The head of our small humanoid needs a front. Measure from the centre of the tilt axis.

The camera's lens axis is 14 up. Its M18 barrel has a 21 mm shoulder 29.8 forward and ends 33 forward; a 21 mm lock ring screws on from the front. The camera body is 32 square, reaching 22 forward.

On top, the hood's underside is at height 38.3 and the inner frame's upper face at 37.1. This piece must run back between them to the M2 screws at ±8.5, 7 forward, and stop short of a rear panel that begins 1.6 forward. In a headstand up to 21 N presses through that stack.

The head looks 45° down. The neck's base lies 27.5 below the axis and reaches 10 forward, with screw heads 1.6 high that reach 9 forward; the face mustn't strike them. Indoor use, 500 robots a year with one each.

Two things already clamp here: the lens ring in front and the hood's screws on top. The face uses both and needs no fasteners of its own. The 1.2 mm gap under the hood sets the sheet thickness. Aluminium 5052, laser-cut and bent, takes the headstand in plain compression between hood and frame.

The flat is 26 mm wide, with its outside 31 mm forward and its inside on the lens shoulder. A 19 mm hole passes the M18 barrel, and the 21 mm ring overlaps it by 1 mm all round. Above, two 45° bends carry the forehead back to 2.4 mm forward of the axis, 0.8 mm short of the rear panel.

The chin turns back at 45°. Its edge is 27.3 mm from the tilt axis, so it passes over the neck's base and stops short of its screw heads. Side facets have relief slots at their ends, and a 1.5 mm slit runs up from the lens.

CAD program (OpenSCAD, mm):

```openscad
/* Face plate. Lens hole and slit in front, a chin, two side facets, and a forehead that runs back under the hood.
The origin lies on the outside of the front, 31 forward of the tilt axis and level with it; y is up, z runs back. */

$fn = 96;
eps = 0.01;

SKIN = 1.2;
M2_CLEAR = 2.4;
SEAM = 0.4;
HOOD_TOP = 39.5;
HOOD_SCREW_X = 8.5;
HOOD_SCREWS_Y = [-7, 3];
FACE_Y = -31;
FACE_W = 26;
FACE_BOTTOM = -5;
FACE_TOP = 29.5;
FACET_L = 8.5;
SLIT_W = 1.5;
LENS_Z = 14;
LENS_D = 18;

turn = 45;  // every fold
setback = 2 * SKIN * tan(turn / 2);  // from a fold's outside corner to the start of its bend

half = FACE_W / 2;
rise = HOOD_TOP - SKIN - FACE_TOP;
seam = (HOOD_SCREWS_Y[0] + HOOD_SCREWS_Y[1]) / 2 - SEAM;
slant = rise * sqrt(2);
reach = -FACE_Y - rise;
side = [FACE_BOTTOM + 3, FACE_TOP - 3];

function unit(v) = v / norm(v);

// The points that round corner b, between a and c, to radius r.
function arc(a, b, c, r) =
    let (u = unit(a - b), v = unit(c - b),
         h = acos(u * v) / 2,
         centre = b + unit(u + v) * r / sin(h),
         start = atan2(-u[1], -u[0]) - 90,
         steps = 24)
    [for (i = [0 : steps])
        let (w = start + (180 - 2 * h) * i / steps)
        centre + r * [cos(w), sin(w)]];

// An outline through corners [x, y] or [x, y, radius], counterclockwise.
module contour(corners) {
    n = len(corners);
    xy = [for (c = corners) [c[0], c[1]]];
    polygon([for (i = [0 : n - 1])
        each len(corners[i]) == 3
            ? arc(xy[(i + n - 1) % n], xy[i], xy[(i + 1) % n], corners[i][2])
            : [xy[i]]]);
}

// A plain flange with rounded tips.
module tab(x0, x1, length, radius = 1) {
    contour([[x0, setback], [x1, setback], [x1, length, radius], [x0, length, radius]]);
}

// The bent strip of a fold along x, with its outside corner on the x axis.
module bend(span) {
    leg = eps * [cos(turn), sin(turn)];
    tip = [sin(turn), -cos(turn)];
    translate([span[0], 0, 0])
        rotate([90, 0, 90])
            linear_extrude(span[1] - span[0])
                translate([-setback, 2 * SKIN])
                    polygon(concat(
                        [[-eps, -2 * SKIN]],
                        [for (i = [0 : 15]) 2 * SKIN * [sin(turn * i / 15), -cos(turn * i / 15)]],
                        [2 * SKIN * tip + leg, SKIN * tip + leg],
                        [for (i = [15 : -1 : 0]) SKIN * [sin(turn * i / 15), -cos(turn * i / 15)]],
                        [[-eps, -SKIN]]));
}

// An edge flange on a sheet that lies from z = 0 to SKIN, folded toward +z.
// Its outside corner lies at y = at and runs along x over span.
// The child is the outline: x as on the sheet, y from the outside corner, starting at setback.
module flange(at, span) {
    translate([0, at, 0]) {
        bend(span);
        rotate([turn, 0, 0])
            linear_extrude(SKIN)
                children();
    }
}

module front() {
    linear_extrude(SKIN)
        difference() {
            polygon([
                [-eps, FACE_BOTTOM + setback], [half, FACE_BOTTOM + setback],
                [half, FACE_TOP - setback], [SLIT_W / 2, FACE_TOP - setback],
                [SLIT_W / 2, LENS_Z], [-eps, LENS_Z]
            ]);
            translate([0, LENS_Z])
                circle(d = LENS_D + 1);
            // room for the facet's bend
            translate([half - setback, side[0] - SKIN / 2])
                square([setback + 1, side[1] - side[0] + SKIN]);
            // relief slots at the ends of the facets
            for (y = [side[0] - SKIN / 2, side[1] + SKIN / 2])
                hull()
                    for (s = [-1, 1])
                        translate([half + s * (setback + SKIN / 2), y])
                            circle(d = SKIN);
        }
}

module facet() {
    mirror([1, -1, 0])
        flange(half, side)
            contour([
                [side[0], setback], [side[1], setback], [side[1], SKIN],
                [side[1] - 2, FACET_L, 1], [side[0] + 9, FACET_L, 2], [side[0], SKIN]
            ]);
}

module brow() {
    flange(FACE_TOP, [SLIT_W / 2, half])
        polygon([
            [SLIT_W / 2, setback], [half, setback],
            [half, slant - setback], [-eps, slant - setback],
            [-eps, slant / 2], [SLIT_W / 2, slant / 2]
        ]);
}

module forehead() {
    translate([0, FACE_TOP, 0])
        rotate([turn, 0, 0])
            flange(slant, [-eps, half])
                difference() {
                    contour([
                        [-eps, setback], [half, setback],
                        [half, reach + seam, 1], [-eps, reach + seam]
                    ]);
                    translate([HOOD_SCREW_X, reach + HOOD_SCREWS_Y[0]])
                        circle(d = M2_CLEAR);
                }
}

module chin() {
    mirror([0, 1, 0])
        flange(-FACE_BOTTOM, [-half, half])
            tab(-half, half, FACET_L);
}

union() {
    for (m = [0, 1])
        mirror([m, 0, 0]) {
            front();
            facet();
            brow();
            forehead();
        }
    chin();
}
```
